This is the pressure body of an air-driven DN65 butterfly valve for water and light oil. Sizes are in mm from where the pipe and stem axes cross.
- It fits a 46 gap between PN16 flanges 185 across. Four M16 bolts on a 145 circle locate it, and scrape it.
- It holds 16 bar at 5 to 70 °C and gets hosed down.
- A rubber seat grips a rib 30 wide with a 73 bore. Its lips fill 88 diameter on both sides.
- The shut disc loads the stem with π × 32² × 1.6 = 5.1 kN, shared above and below.
- Stem bushes, each 10 long, are pressed in from above: 14 outside from -47.5, 16 from 37.5, 18 from 101.6 and 115. An O-ring fills the gap between the last two.
- A 26 washer lies at 125.
- The actuator sits at 128 on ISO 5211 F05 or F07, with a 35 recess 3 deep.
- 6,000 a year.

Bolts scrape this body in a wet place, so paint can't protect it. It is investment cast in 316L and machined where it seals.

The 30 mm rib stands between two counterbores, each 8 mm deep, and keeps the seat from moving along the pipe. Outside the seat's lips 7.5 mm of metal remains.

The stem bore steps down from 18 to 14 mm. Clearance bores of 16.4 and 14.4 mm let the lower bushes slide down freely and press only in their own places. The bore is blind at the foot, so only the neck needs a stem seal.

Four loops, 6 mm thick, pass about 1.2 mm from the flange bolts and so centre the valve. The top flange is 9 mm thick. Its underside is 119 mm up, 26 mm clear of the pipe flange's 92.5 mm radius. A 34.94 mm spigot centres the actuator; at 2.8 mm high it doesn't reach the recess's floor, so the flat faces meet.

CAD program (CadQuery, mm):

```python
"""Valve body."""

from math import hypot, radians, tan
import cadquery as cq

SIDES = (1, -1)
F05, F07 = 25, 35  # ISO 5211, bolt circle radii
DRILL_POINT = 140
RING_R, RING_W, RIB_R, RIB_W = 51.5, 46, 36.5, 30  # EN 558 series 20
SEAT_R = 44
NECK_W, NECK_T, NECK_TOP, BOSS_END = 23, 28, 128, 83
FLANGE_D, FLANGE_T, RECESS_D, RECESS_DEPTH = 90, 9, 35, 3  # ISO 5211 F05 and F07
SPIGOT_BORE, SPIGOT_D, SPIGOT_H = 32.4, RECESS_D - 0.06, RECESS_DEPTH - 0.2  # centres the actuator
LOOP_T, NECK_RIB_W, LOOP_ROOT = 6, 31, 81
LOOP = [(0, 0, 0), (RIB_R, 0, 0), (42, 22.5, 0), (76, 57.5, 15), (30.5, 89, 14), (19.5, LOOP_ROOT, 4), (0, LOOP_ROOT, 0)]
LOOP_WINDOW = [(45, 31.5, 10), (68.5, 56, 10), (30, 83, 10), (15, 67, 10)]
NAME_PAD_W, NAME_PAD_H, NAME_PAD_Z = 26, 24, 93
HOLLOW_W, HOLLOW_DEPTH, HOLLOW_END = 27, 2.5, [(53, 38), (42, 10)]
FOOT_BUSH_D, BUSH_D, NECK_BUSH_D = 14, 16, 18
BUSH_L = 10
RECESS_Z, BUSH_Z = NECK_TOP - RECESS_DEPTH, RIB_R + 1
STEM_SEAL_W = 3.4
STEM_SEAL_Z = RECESS_Z - BUSH_L - 1.7  # on the body's own bore, between the two neck bushes
NECK_BUSH_Z = STEM_SEAL_Z - STEM_SEAL_W / 2 - BUSH_L
STEM_BORES = [  # each bush slides down its way from above and is pressed in, all but the top one onto its own shoulder
    # diameter, top, floor, end
    (NECK_BUSH_D, RECESS_Z, NECK_BUSH_Z, "flat"),
    (BUSH_D + 0.4, NECK_BUSH_Z, BUSH_Z + BUSH_L, "point"),
    (BUSH_D, BUSH_Z + BUSH_L, BUSH_Z, "flat"),
    (FOOT_BUSH_D + 0.4, BUSH_Z, -BUSH_Z - 1, "point"),
    (FOOT_BUSH_D, -BUSH_Z, -BUSH_Z - BUSH_L, "flat"),
]
FLANGE_HOLES = [(F05, 6.6), (F07, 9)]
EDGE_BREAK = 0.3  # on the body's cut edges that a hand meets


def turned(points):
    """Revolves a closed (radius, height) outline about the stem axis."""
    return cq.Workplane("XZ").polyline(points).close().revolve(360, (0, 0, 0), (0, 1, 0))


def across(r, width):
    """A cylinder along the pipe, centred on the valve."""
    return cq.Workplane("XZ", origin=(0, width / 2, 0)).circle(r).extrude(width)


def rounded(points):
    """A plate from a polygon of (x, z, corner radius)."""
    plate = (
        cq.Workplane("XZ", origin=(0, LOOP_T / 2, 0))
        .polyline([p[:2] for p in points]).close()
        .extrude(LOOP_T)
    )
    for x, z, r in points:
        if r:
            plate = plate.edges(cq.selectors.NearestToPointSelector((x, 0, z))).fillet(r)
    return plate


def on_ring(p):
    return abs(hypot(p.x, p.z) - RING_R) < 0.01 and abs(p.y) < RING_W / 2 - 1


# four loops that centre the valve on the flange bolts
body = (
    rounded(LOOP).cut(rounded(LOOP_WINDOW))
    .mirror("YZ", union=True)
    .mirror("XY", union=True)
    .union(cq.Workplane("XY").box(NECK_RIB_W, LOOP_T, NECK_TOP - 4, centered=(True, True, False)))
)
body = body.edges("|Y").edges(
    cq.selectors.BoxSelector(
        (-NECK_RIB_W / 2 - 0.5, -1, LOOP_ROOT - 0.5), (NECK_RIB_W / 2 + 0.5, 1, LOOP_ROOT + 0.5)
    )
).fillet(2.4)
body = body.faces("<Y or >Y").edges().fillet(1.5)

neck = (
    cq.Workplane("XY", origin=(0, 0, -BOSS_END))
    .rect(NECK_W, NECK_T)
    .extrude(BOSS_END + NECK_TOP)
    .edges("|Z").chamfer(2)
)
body = body.union(neck)
body = body.edges(
    cq.selectors.BoxSelector(
        (-NECK_W / 2 - 0.1, -LOOP_T / 2 - 0.1, -BOSS_END + 1), (NECK_W / 2 + 0.1, LOOP_T / 2 + 0.1, NECK_TOP - 1)
    )
).fillet(1.5)

body = body.union(across(RING_R, RING_W))
body = body.edges().filter(lambda e: on_ring(e.startPoint()) and on_ring(e.endPoint())).fillet(1.2)

name_pad = (
    cq.Workplane("XZ", origin=(0, 0, NAME_PAD_Z))
    .rect(NAME_PAD_W, NAME_PAD_H)
    .extrude(NECK_T / 2)
    .edges("|Y").fillet(1)
)
body = body.union(name_pad).cut(
    cq.Workplane("XY", origin=(0, -NECK_T / 2, NAME_PAD_Z)).box(NAME_PAD_W, 1, NAME_PAD_H / 2)
)

body = body.union(cq.Workplane("XY", origin=(0, 0, NECK_TOP - FLANGE_T)).circle(FLANGE_D / 2).extrude(FLANGE_T))
body = body.edges(
    cq.selectors.BoxSelector(
        (-NECK_RIB_W, -NECK_T, NECK_TOP - FLANGE_T - 0.5),
        (NECK_RIB_W, NECK_T, NECK_TOP - FLANGE_T + 0.5),
        boundingbox=True,
    )
).fillet(1)
body = body.union(cq.Workplane("XY", origin=(0, 0, NECK_TOP)).circle(SPIGOT_D / 2).extrude(SPIGOT_H))

# a shallow hollow in each side of the ring
floor = HOLLOW_W / 2 - HOLLOW_DEPTH
hollow_ends = (
    cq.Workplane("XZ", origin=(0, RING_W, 0))
    .polyline(HOLLOW_END + [(x, -z) for x, z in HOLLOW_END[::-1]]).close()
    .extrude(2 * RING_W)
    .mirror("YZ", union=True)
)
hollow = (
    cq.Workplane("XY")
    .polyline([
        (RING_R + 1, -HOLLOW_W / 2 - 1),
        (RING_R + 1, HOLLOW_W / 2 + 1),
        (RING_R - HOLLOW_DEPTH, floor),
        (RING_R - HOLLOW_DEPTH, -floor),
    ]).close()
    .revolve(360, (0, 0, 0), (0, 1, 0))
    .intersect(hollow_ends)
)
body = body.cut(hollow).cut(across(RIB_R, 2 * RING_W))

for s in SIDES:
    body = body.cut(cq.Workplane("XZ").workplane(offset=s * RIB_W / 2).circle(SEAT_R).extrude(s * RING_W))
body = body.cut(cq.Workplane("XY", origin=(0, 0, RECESS_Z)).circle(SPIGOT_BORE / 2).extrude(2 * RECESS_DEPTH))

# lead-in for bushes and O-ring
lead_in = (NECK_BUSH_D + 1) / 2
body = body.cut(turned([
    (0, RECESS_Z), (lead_in, RECESS_Z), (lead_in - 2 * tan(radians(30)), RECESS_Z - 2), (0, RECESS_Z - 2)
]))

for d, top, bottom, end in STEM_BORES:
    point = d / 2 * tan(radians(90 - DRILL_POINT / 2)) if end == "point" else 0
    body = body.cut(turned([(0, top), (d / 2, top), (d / 2, bottom), (0, bottom - point)]))

for r, d in FLANGE_HOLES:
    body = body.cut(
        cq.Workplane("XY", origin=(0, 0, NECK_TOP - FLANGE_T))
        .polarArray(r, 45, 360, 4)
        .circle(d / 2)
        .extrude(FLANGE_T)
    )

body = body.edges("%CIRCLE").filter(
    lambda e: (e.radius() > RING_R - 0.01 and abs(e.Center().y) > RING_W / 2 - 0.01)
    or (e.radius() > FLANGE_D / 2 - 0.01 and e.Center().z > NECK_TOP - 0.01)
).chamfer(EDGE_BREAK)

# these holes lie open from below
body = body.edges("%CIRCLE").filter(
    lambda e: abs(e.radius() - FLANGE_HOLES[1][1] / 2) < 0.01
    and abs(e.Center().z - (NECK_TOP - FLANGE_T)) < 0.01
).chamfer(EDGE_BREAK)

result = body
```
